- Closes the rear of an 86 mm stepper motor. Datum: stator's rear face, z rearward, y up.
- Stator: bore 48.20, in which the rotor turns up to z -2.5; cross-shaped outline, 86 over flats 57 wide. M4 tie screws reach z 12.5 at (-24, 38.5) and every 90°.
- Bearing 15 x 35 x 11 from z 3.5 fixes the rotor both ways: 134 N rearward, 67 N radial. It is pressed on from behind by its 21.4 inner ring.
- Windings: octagon 37.6 centre to flat round a 52.4 bore, up to z 12. Their socket and plug pass rearward on the -x side, radius 29 to 36.1, 15.7 wide.
- Encoder base: 25.9 spigot, face at z 18.5, M3 at radius 21.5, 60/180/300°.
- Cover: joint z 20, lip 81.7 x 1.2, M3 at (24, 38.5) and every 90°.
- Cable box: seat y 42.35, M3 at x ±13.3, z 6.7; 2.35 pegs at x ±5.6, z 7.4.
- 90 °C; 20,000 a year.

Twenty thousand a year with this many pockets means die-cast A380, machined only where something fits.

The spigot is 48.18 for the 48.20 bore, and the bearing seat is 35.02. Both are turned in one chucking, so the rotor stays central. The seat ends on a 4 mm floor that takes the 134 N. A groove of 37 x 1.6 ahead of the bearing takes a circlip for the other direction. The 26 mm hole in the floor centres the encoder base and lets a press sleeve reach the inner ring.

The winding chamber is an octagon, 38.7 to the flat and 15.5 deep, which leaves a 3 mm back wall. A cored window of 9.8 x 19 passes socket and plug.

Each screw lobe is cored from the end where no thread is wanted. That leaves 12 mm of M4 thread and 6 mm of M3, and no thick lumps. The top is milled flat for the cable box, with about 3.9 mm of wall left for its threads.

The part in CadQuery (millimetres):

```python
"""Rear bell."""

import math
import cadquery as cq

FRAME = 86
HALF = FRAME / 2
MOUNT_PITCH = 69.6
LOBE_R = 4.5
TIE_OUT, TIE_ASIDE = HALF - LOBE_R, 24
FLAT = 2 * (TIE_ASIDE + LOBE_R)
RELIEF_R = (MOUNT_PITCH - FLAT) / 2
BELL_L = 20
STACK_L = 82
STACK_AT = BELL_L
REAR_BELL_AT = STACK_AT + STACK_L
DRAFT = 1.1
CORE_DRAFT = 2.5
LEAD_IN = 0.5
CHAMBER, CHAMBER_R, CHAMBER_L = 38.7, 3, 15.5  # octagon, centre to flat
HUB_D, SPIGOT_D, SPIGOT_H, SPIGOT_RELIEF = 49.2, 48.18, 1.5, 0.5
CORED_D, CORED_L = 4.6, 14
REAR_BEARING = (15, 21.4, 35, 11)
REAR_BEARING_AT = 105.5
REAR_SEAT_D = REAR_BEARING[2] + 0.02
BORE_CLIP = (37, 1.6, 1.5, 3.4, 5.4, 2.5, 8)
REAR_FLOOR_AT = REAR_BEARING_AT + REAR_BEARING[3]
REAR_SEAT_L = REAR_FLOOR_AT - REAR_BELL_AT
RECESS_D, RECESS_H, STUB_HOLE_D = 82, 1.5, 26  # the hole passes the press sleeve and the shaft's circlip
WINDOW_W, WINDOW_IN, WINDOW_OUT, WINDOW_R = 19, 27.8, 37.6, 2  # in the back wall, round the phase socket
TIE_THREAD_L, TIE_CORED_D = 12, 5
M3_THREAD_L, M3_DRILL_L = 7.5, 9.5
TAP_DRILL = {3: 2.5, 4: 3.3, 5: 4.2}
POLES = 8
POLE_PITCH = 360 / POLES
PHASE_ANGLE = 180
BASE_SCREW_R, BASE_SCREW_ANGLE = 21.5, 60
BOX_W = 35
BOX_WALL = 2
BOX_AT = REAR_BELL_AT + 0.2
BOX_SCREW_X = 13.3
BOX_SCREW_Y = (6.5, 25)
SEAT, SEAT_W = HALF - 0.65, BOX_W + 1  # milled flat under the box
LEAD_X = 5.6
GROMMET_FLANGE_T = 1.6
CLAMP_T = 1.4
CLAMP_PITCH = 2.9
CLAMP_RIBS = 3
CLAMP_Y = [BOX_WALL + GROMMET_FLANGE_T + CLAMP_T / 2 + CLAMP_PITCH * k for k in range(CLAMP_RIBS)]
SADDLE_PEGS = [(x, CLAMP_Y[1]) for x in (-LEAD_X, LEAD_X)]


def polar(r, angle):
    return r * math.cos(math.radians(angle)), r * math.sin(math.radians(angle))


def turned(point, angle):
    x, y = point
    c, s = polar(1, angle)
    return x * c - y * s, x * s + y * c


def slope(angle):
    return math.tan(math.radians(angle))


TIES = [turned((-TIE_ASIDE, TIE_OUT), 90 * k) for k in range(4)]
SPARE_LOBES = [(-x, y) for x, y in TIES]
BASE_SCREWS = [polar(BASE_SCREW_R, BASE_SCREW_ANGLE + 120 * k) for k in range(3)]


def body_section():
    inner = FLAT / 2 + 0.5
    return (
        cq.Sketch()
        .rect(FRAME, FLAT)
        .rect(FLAT, FRAME)
        .clean()
        .reset()
        .vertices(cq.selectors.BoxSelector((-inner, -inner, -1), (inner, inner, 1)))
        .fillet(RELIEF_R)
        .reset()
        .vertices(">X or <X or >Y or <Y")
        .fillet(LOBE_R)
        .reset()
    )


def octagon(to_flat, radius):
    corner_r = to_flat / math.cos(math.radians(POLE_PITCH / 2))
    corners = [polar(corner_r, POLE_PITCH * (k + 0.5)) for k in range(POLES)]
    return cq.Sketch().polygon(corners + corners[:1]).vertices().fillet(radius).reset()


def lathed(points):
    """A solid turned about z, from (radius, z) points."""
    return cq.Workplane("XZ").polyline(points).close().revolve(360, (0, 0, 0), (0, 1, 0))


def tapped_hole(d, thread_l, drill_l):
    """A blind hole that runs down from z = 0: the thread, the rest of the drilling and the drill's point."""
    r = TAP_DRILL[d] / 2
    return lathed([(0, 0), (0, -drill_l - r * slope(20)), (r, -drill_l), (r, -thread_l), (d / 2, -thread_l), (d / 2, 0)]).val()


def chamber():
    """The room for the coil ends round a bell's hub; it runs from the joint face at z = 0 to +z."""
    hub = lathed([(0, 0), (HUB_D / 2, 0), (HUB_D / 2 + CHAMBER_L * slope(CORE_DRAFT), CHAMBER_L), (0, CHAMBER_L)])
    return (
        cq.Workplane("XY")
        .placeSketch(octagon(CHAMBER, CHAMBER_R))
        .extrude(CHAMBER_L, taper=CORE_DRAFT)
        .cut(hub)
        .faces(">Z")
        .edges()
        .fillet(1)
    )


def add_spigot(body):
    """Turns the hub's end to the spigot that centres a bell in the stator bore."""
    r = SPIGOT_D / 2
    spigot = lathed([(0, 0), (0, -SPIGOT_H), (r - 0.3, -SPIGOT_H), (r, 0.3 - SPIGOT_H), (r, 0)])
    relief = lathed([(r, 0), (r + 2, 0), (r + 2, SPIGOT_RELIEF), (r, SPIGOT_RELIEF)])
    return body.union(spigot).cut(relief)


def cored_hole(d, length):
    """A cast blind hole from z = 0 to +z."""
    return cq.Solid.makeCone(d / 2, d / 2 - length * slope(CORE_DRAFT), length)


def placed(tool, points, z=0):
    """Copies of a tool at the points, at height z."""
    return cq.Workplane("XY", origin=(0, 0, z)).pushPoints(points).eachpoint(lambda loc: tool.moved(loc))


def through_holes(d, points):
    return cq.Workplane("XY").pushPoints(points).circle(d / 2).extrude(BELL_L)


def seat_holes(d, points):
    """Holes 8 deep from the flat under the cable box, at (x, z) points."""
    return cq.Workplane("XZ", origin=(0, SEAT, 0)).pushPoints(points).circle(d / 2).extrude(8)


def box_seat(body, length, holes_at):
    """Mills the flat under the cable box and taps two holes through it."""
    flat = cq.Workplane("XY").box(SEAT_W, 2, 2 * length).translate((0, SEAT + 1, 0))
    return body.cut(flat).cut(seat_holes(3, [(x, holes_at) for x in (-BOX_SCREW_X, BOX_SCREW_X)]))


def phase_window():
    """The cored opening through which the phase socket stands, from the chamber's floor rearward."""
    x, y = polar((WINDOW_IN + WINDOW_OUT) / 2, PHASE_ANGLE)
    section = cq.Sketch().rect(WINDOW_OUT - WINDOW_IN, WINDOW_W).vertices().fillet(WINDOW_R).reset()
    return (
        cq.Workplane("XY")
        .placeSketch(section)
        .extrude(BELL_L - CHAMBER_L + 1.5, taper=CORE_DRAFT)
        .translate((x, y, CHAMBER_L - 1.5))
    )


seat, hole, floor = REAR_SEAT_D / 2, STUB_HOLE_D / 2, BELL_L - RECESS_H

bell = cq.Workplane("XY").placeSketch(body_section()).extrude(BELL_L, taper=DRAFT)
bell = bell.cut(chamber())
bell = add_spigot(bell)
bell = bell.cut(
    lathed([(0, -SPIGOT_H), (seat + LEAD_IN, -SPIGOT_H), (seat, LEAD_IN - SPIGOT_H), (seat, REAR_SEAT_L), (hole, REAR_SEAT_L),
            (hole, floor), (RECESS_D / 2, floor), (RECESS_D / 2, BELL_L - 0.3), (RECESS_D / 2 + 0.3, BELL_L), (0, BELL_L)])
)
bell = bell.cut(
    cq.Workplane("XY", origin=(0, 0, REAR_BEARING_AT - REAR_BELL_AT - BORE_CLIP[1]))
    .circle(BORE_CLIP[0] / 2)
    .extrude(BORE_CLIP[1])
)
bell = bell.cut(phase_window())

tie_core = cored_hole(TIE_CORED_D, BELL_L - TIE_THREAD_L).rotate(cq.Vector(0, 0, 0), cq.Vector(1, 0, 0), 180)
bell = bell.cut(through_holes(4, TIES)).cut(placed(tie_core, TIES, BELL_L))
bell = bell.cut(through_holes(3, SPARE_LOBES)).cut(placed(cored_hole(CORED_D, CORED_L), SPARE_LOBES))
bell = bell.cut(placed(tapped_hole(3, M3_THREAD_L, M3_DRILL_L), BASE_SCREWS, floor))

bell = box_seat(bell, BELL_L + 1, BOX_AT + BOX_SCREW_Y[0] - REAR_BELL_AT)
bell = bell.cut(seat_holes(TAP_DRILL[3], [(x, BOX_AT + y - REAR_BELL_AT) for x, y in SADDLE_PEGS]))

result = bell
```
